- Seals a plastic cable outlet to a milled flat on a motor's frame, IP65, at frame temperatures of about 105 °C.
- Datum: the outlet's front edge, x rearward, y from its middle.
- The outlet is 36 mm wide. It presses with a 2 mm wall along front and sides, and with a cross rib from x = 25.6 to 27.0. A rubber lead bush presses near the middle from x = 0.3 to 4.9, and a second cross rib from x = 4.9 to 6.3.
- The frame ends at x = 28.
- Steel sleeves 4.5 mm across, at x = 13, y = ±14.5, pass through to the frame and hold the faces 0.8 mm apart.
- To stay open: a wire window with its grommet, x = 18.3 to 24.9 and 13.6 mm wide, an earth lug reaching y = 13.8 beside it, and a 3 mm pin that stands 0.6 mm out of the frame at x = 8, y = 0.
- 30,000 a year.

With the gap held at 0.8 mm, a 1 mm sheet is squeezed by 20%. Common nitrile is good for about 100 °C and would harden on this frame, so the sheet is peroxide-cured nitrile for 125 °C, 50 Shore A. Its flat outline is cut on a steel-rule die, with no mould to pay for.

The gasket is 28 × 36 mm and ends flush with the frame. Its opening runs from x = 6.3 to 25.6 and is 29.4 mm wide, which clears grommet, lug and pin. The side webs are 3.3 mm wide under 2 mm walls, so a little misplacement does no harm. The front web is 6.3 mm, because bush and rib press there too. The rear web is 2.4 mm and holds the whole 1.4 mm cross rib.

The steel sleeves must touch metal, so each stands in a 4.6 mm notch, open to the gasket's edge. The web bends inward round each notch and stays 2.7 mm wide. The screws thus lie outside the sealed room.

The model, in CadQuery:

```python
"""Outlet gasket."""

import math
import cadquery as cq

REAR_Z = 84  # seam between frame and rear bracket
CLEARANCE = {3: 3.4, 4: 4.5}
LIMITER_OD = 4.5
LIMITER_HOLE = LIMITER_OD + 0.1  # in the gaskets
GASKET_WEB = 3.3
OUTLET_Z = 56
OUTLET_W = 36
OUTLET_GASKET_T = 1
OUTLET_SCREW_X, OUTLET_SCREWS = 13, 29
OUTLET_RIB_X, OUTLET_RIB_T = 26.3, 1.4  # closes the sealed room short of the rear bracket's seam
SADDLE_RIB_X = 4.9
OUTLET_HOLES = [(OUTLET_SCREW_X, side * OUTLET_SCREWS / 2) for side in (-1, 1)]


def screw_notches(wide):
    return (
        cq.Workplane("XY")
        .pushPoints([(x, y + math.copysign(wide / 2, y)) for x, y in OUTLET_HOLES])
        .slot2D(2 * wide, wide, 90)
        .extrude(OUTLET_GASKET_T)
    )


front, rear, side = SADDLE_RIB_X + OUTLET_RIB_T, OUTLET_RIB_X - OUTLET_RIB_T / 2, OUTLET_W / 2 - GASKET_WEB
opening = (
    cq.Workplane("XY")
    .center((front + rear) / 2, 0)
    .rect(rear - front, 2 * side)
    .extrude(OUTLET_GASKET_T)
    .edges("|Z")
    .fillet(1)
    .cut(screw_notches(CLEARANCE[3] + 2 * GASKET_WEB))
)
gasket = (
    cq.Workplane("XY")
    .box(REAR_Z - OUTLET_Z, OUTLET_W, OUTLET_GASKET_T, centered=(False, True, False))
    .edges("|Z")
    .fillet(0.5)
    .cut(opening)
    .cut(screw_notches(LIMITER_HOLE))
)

result = gasket
```
